- Carries three legs of a six-legged toy robot round a small upright circle, without tilting.
- Datum: waist axis and floor; x left, y back, at mid-travel.
- Legs: spherical seats of 6.3 mm at radius 53, height 32, at 0°, 120° and 240° from the front. Each opens through a 4.7 mm slot facing the axis.
- Drive: two 5 mm crank pins at y ±8.9, height 48.5, from x 11.9 to 16.4, with 3.5 mm throw. Their cheeks, 8.6 mm wide, turn between x 10.4 and 11.9. Screws with 8 mm heads close their ends.
- A 3 mm waist post stands at x 15.3, y 0, up to height 69.5.
- An identical carrier, turned half round, moves in opposite phase through the same space.
- Gearbox: x ±8.3, y ±19, above 38.5; its crank bearings, bosses and screw heads reach x ±10.3 within y ±13.4, and above 56.9 within y ±14. Base below 24, but for two 4.8 mm screw bosses up to 28, at x -4.9, y -18.4 and x 4.9, y 18.4. Deck above 61.9, frame wall above 39 from radius 28.2 to 30. Hip joints 8.6 mm across at radius 26.9, in line with the six legs, above 44.2. Posts and stays up to 8.4 mm across, at radius 26 to 29, midway between the six legs.
- Load: 23 N at any leg.
- 200,000 a year.

Two of these must pass through each other, so the piece is an upright plate beside the gearbox with thin arms below it. The plate has an arch of 7.6 mm radius. The other carrier's bar circles in it by 7 mm relative to the plate, which leaves 0.6 mm.

A bar 4 mm wide and 5.5 mm high leads to the two side legs, and a 5 mm stem to the middle one. The arms span heights 29 to 34.5, so with 3.5 mm of travel they clear base and gearbox. The base's two bosses stand higher, and the arms pass beside them with about 2 mm to spare. A buttress and an outer band carry the middle leg's load round the arch, and a gusset stiffens the bar where it leaves the plate.

Each 6 mm ball stands on a tapered neck. The weakest section is the bar's middle. An upright load gives 23 N x 46 mm / 20 mm³ = 53 MPa in bending, and twist besides. The cranks push level as well, across the bar's 4 mm width: 23 N x 46 mm / 14.7 mm³ = 72 MPa. In between they push aslant, and a corner of the section takes a share of both: at worst √(53² + 72²) = 89 MPa. That rules out plain nylon, so I mould it in PA6 with 30% glass. The parting runs through the balls, and side pins form the 5.2 mm crank bores.

The model, in FreeCAD:

```python
"""Tripod."""

import math
import FreeCAD as App
import Part
from FreeCAD import Vector

DRAFT = 1
LEAST_DRAFT = 0.6  # ribs, bores and long bosses
GAP = 0.1  # a side, between pieces that stand still
PIN_GRIP = 0.025  # on the plain diameter, where a round pin is pressed; its knurl stands 0.15 over that and bites
LEAD = 0.3  # lead-in chamfers
FAR = 60  # longer than any feature that runs into a wall
FRAME_R = 30
MODULE = 0.5
PINION_TEETH = 10
WHEEL_TEETH = 30
CRANK_Z, THROW, MESH_ANGLE = 48.5, 3.5, 27  # at 27 degrees one pinion keeps both crank wheels in phase
CENTRES = MODULE * (PINION_TEETH + WHEEL_TEETH) / 2
CRANK_Y = CENTRES * math.cos(math.radians(MESH_ANGLE))
CHEEK_W = 8.6
CRANK_BORE = 5.2
BALL_R, BALL_Z, BALL_D, BALL_CORE, BALL_NECK, NECK_L, NECK_FLARE = 53, 32, 6, 2.2, 2.9, 10.5, 2
BAR_W, BAR_UP, BAR_DOWN, BAR_Y, BAR_STRAIGHT, BAR_BEND = 4, 2.5, 3, 6, 20, 5
PLATE_X, PLATE_T, PLATE_TOP, PLATE_FRONT, PLATE_BACK, ARCH_PLAY = 14.2, 4.4, 57, -19.4, 13.6, 0.6
BUTTRESS_X, BUTTRESS_FRONT, STEM_W, STEM_ROOT, STEM_BEND_Y = 9, -22.6, 5, (12.4, -18.6), -26.5  # they carry the middle leg's load round the arch
BAND_X, BAND_TOP, GUSSET_X, GUSSET_Y = 18.4, 44.2, 8, 10.2
POST_X, POST_TOP, POST_D, POST_L, POST_BOSS_D = 15.3, 69.5, 3, 22, 5.6
X = Vector(1, 0, 0)
Z = Vector(0, 0, 1)


def sin(degrees):
    return math.sin(math.radians(degrees))


def cos(degrees):
    return math.cos(math.radians(degrees))


def tan(degrees):
    return math.tan(math.radians(degrees))


def boss(at, way, d, length, draft=0):
    """A round boss, peg or hole, d across at its start, that narrows along its way by draft (or widens, if that is negative)."""
    if draft:
        return Part.makeCone(d / 2, d / 2 - length * tan(draft), length, at, way)
    return Part.makeCylinder(d / 2, length, at, way)


def lead_in(at, way, d):
    """The chamfer at the mouth of a bore."""
    return boss(at, way, d + 2 * LEAD, LEAD + GAP, 45)


def pad(points, length, draft):
    """A convex, counterclockwise outline at the balls' height, extruded up (down, if length is negative), that narrows by draft."""
    inset = abs(length) * tan(draft)
    base = [Vector(x, y, BALL_Z) for x, y in points]
    end = []
    for before, point, after in zip(base[-1:] + base[:-1], base, base[1:] + base[:1]):
        a = Z.cross(point - before).normalize()
        b = Z.cross(after - point).normalize()
        end.append(point + (a + b) * (inset / (1 + a.dot(b))) + Z * length)
    return Part.makeLoft([Part.makePolygon(base + base[:1]), Part.makePolygon(end + end[:1])], True, True)


def round_about(degrees, radius, z=0):
    """The point at a radius from the waist's axis, so many degrees from the front toward the left."""
    return Vector(radius * sin(degrees), -radius * cos(degrees), z)


PLATE_HALF = PLATE_T / 2 - (CRANK_Z - BALL_Z) * tan(LEAST_DRAFT)  # the tripod's plate at the crank pins
ARCH_R = 2 * THROW + ARCH_PLAY  # the other tripod's bar circles within the arch
ARCH_FRONT, ARCH_BACK, ARCH_TOP = -BAR_Y - BAR_W / 2 - ARCH_R, -BAR_Y + BAR_W / 2 + ARCH_R, BALL_Z + BAR_UP + ARCH_R
TRIPOD_LEGS = (0, 120, 240)


def arch():
    points = [(ARCH_FRONT - 0.4, BALL_Z - 10), (ARCH_BACK + 0.4, BALL_Z - 10), (ARCH_BACK, ARCH_TOP), (ARCH_FRONT, ARCH_TOP)]
    wire = Part.makePolygon([Vector(0, y, z) for y, z in points + points[:1]])
    opening = Part.Face(wire).extrude(X * FRAME_R)
    corners = [e for e in opening.Edges
               if e.CenterOfMass.z > ARCH_TOP - 0.01 and abs(e.CenterOfMass.x - FRAME_R / 2) < 0.01]
    return opening.makeFillet(ARCH_R, corners)


def bar_section(wide):
    half = [(wide / 2 - GAP, -BAR_DOWN), (wide / 2, 0), (wide / 2 - GAP, BAR_UP)]
    return half + [(-x, y) for x, y in half[::-1]]


def bar_path(points):
    """A line through points at the balls' height, with its corners rounded."""
    points = [Vector(x, y, BALL_Z) for x, y in points]
    edges = []
    start = points[0]
    for before, corner, after in zip(points, points[1:], points[2:]):
        a = (before - corner).normalize()
        b = (after - corner).normalize()
        half = a.getAngle(b) / 2
        reach = BAR_BEND / math.tan(half)
        middle = corner + (a + b).normalize() * (BAR_BEND / math.sin(half) - BAR_BEND)
        edges.append(Part.LineSegment(start, corner + a * reach).toShape())
        edges.append(Part.Arc(corner + a * reach, middle, corner + b * reach).toShape())
        start = corner + b * reach
    edges.append(Part.LineSegment(start, points[-1]).toShape())
    return Part.Wire(edges)


def sweep_bar(points, wide):
    start = Vector(points[0][0], points[0][1], BALL_Z)
    way = Vector(points[1][0], points[1][1], BALL_Z) - start
    side = Z.cross(way).normalize()
    section = [start + side * x + Z * y for x, y in bar_section(wide)]
    return bar_path(points).makePipeShell([Part.makePolygon(section + section[:1])], True, False)


def crank_room():
    """All that the cranks' cheeks and the gearbox's bearings sweep beside the plate; it widens upward."""
    reach = CHEEK_W / 2 + THROW + 0.6
    y, z = -CRANK_Y, CRANK_Z - 2
    side = -BAR_Y - THROW
    low = z - math.sqrt(reach ** 2 - (side - y) ** 2)
    arc = Part.Arc(Vector(0, y - reach, z), Vector(0, y - reach * cos(45), z - reach * sin(45)), Vector(0, side, low))
    lines = Part.makePolygon([
        Vector(0, side, low),
        Vector(0, side, BALL_Z),
        Vector(0, FRAME_R, BALL_Z),
        Vector(0, FRAME_R, FAR),
        Vector(0, y - reach - 0.3, FAR),
        Vector(0, y - reach, z),
    ])
    return Part.Face(Part.Wire([arc.toShape()] + lines.Edges)).extrude(X * PLATE_X)


knee, tip = round_about(120, FRAME_R + 1), round_about(120, BALL_R - NECK_L)
bar = [(tip.x, tip.y), (knee.x, knee.y), (BAR_STRAIGHT, BAR_Y)]
stem = [STEM_ROOT, (0, STEM_BEND_Y), (0, NECK_L - BALL_R)]

# The plate that hangs on the two crank pins, with a buttress inside the arch's front leg
x0, x1 = PLATE_X - PLATE_T / 2, PLATE_X + PLATE_T / 2
plan = [(x1, PLATE_FRONT), (x1, PLATE_BACK), (BUTTRESS_X, PLATE_BACK), (BUTTRESS_X, BUTTRESS_FRONT), (x0, BUTTRESS_FRONT + 1)]
tripod = pad(plan, PLATE_TOP - BALL_Z, LEAST_DRAFT)
slab = pad([(x0, -FAR), (x1, -FAR), (x1, FAR), (x0, FAR)], FAR, LEAST_DRAFT)
tripod = tripod.cut(crank_room().cut(slab))

# A band along the arch's outside, under the crank screws
band = [(PLATE_X, PLATE_FRONT + 1), (BAND_X, PLATE_FRONT + 2), (BAND_X, BAR_Y * -1), (PLATE_X, -BAR_Y + 3)]
band[2:] = [(BAND_X, BAR_Y), (PLATE_X, BAR_Y + 3)]
tripod = tripod.fuse(pad(band, BAND_TOP - BALL_Z, LEAST_DRAFT)).removeSplitter()
tripod = tripod.cut(arch())

# A gusset where the bar leaves the plate for the far side
gusset = [(-GUSSET_X, BAR_Y), (BAND_X, BAR_Y), (PLATE_X, GUSSET_Y), (GUSSET_X, GUSSET_Y)]
for high in (BAR_UP, -BAR_DOWN):
    tripod = tripod.fuse(pad(gusset, high, 2 * DRAFT)).removeSplitter()

# The bar to the two side legs, and the stem to the middle leg
for points, wide in ((bar + [(-x, y) for x, y in bar[::-1]], BAR_W), (stem, STEM_W)):
    tripod = tripod.fuse(sweep_bar(points, wide)).removeSplitter()

for degrees in TRIPOD_LEGS:
    ball = round_about(degrees, BALL_R, BALL_Z)
    neck = boss(ball, round_about(degrees, -1), BALL_NECK, NECK_L + 1, -NECK_FLARE)
    tripod = tripod.fuse(neck).fuse(Part.makeSphere(BALL_D / 2, ball)).removeSplitter()
    tripod = tripod.cut(boss(ball - Z * (BALL_D / 2), Z, BALL_CORE, BALL_D))

post = Vector(POST_X, 0, PLATE_TOP)
tripod = tripod.fuse(boss(post, -Z, POST_BOSS_D, PLATE_TOP - BAND_TOP + GAP, -LEAST_DRAFT)).removeSplitter()
tripod = tripod.cut(boss(post, -Z, POST_D - PIN_GRIP, PLATE_TOP - POST_TOP + POST_L))
tripod = tripod.cut(lead_in(post, -Z, POST_D - PIN_GRIP))
for y in (-CRANK_Y, CRANK_Y):
    tripod = tripod.cut(boss(Vector(0, y, CRANK_Z), X, CRANK_BORE, FRAME_R))
    tripod = tripod.cut(lead_in(Vector(PLATE_X - PLATE_HALF - GAP, y, CRANK_Z), X, CRANK_BORE + GAP))

result = tripod.removeSplitter()
Part.show(result)
```
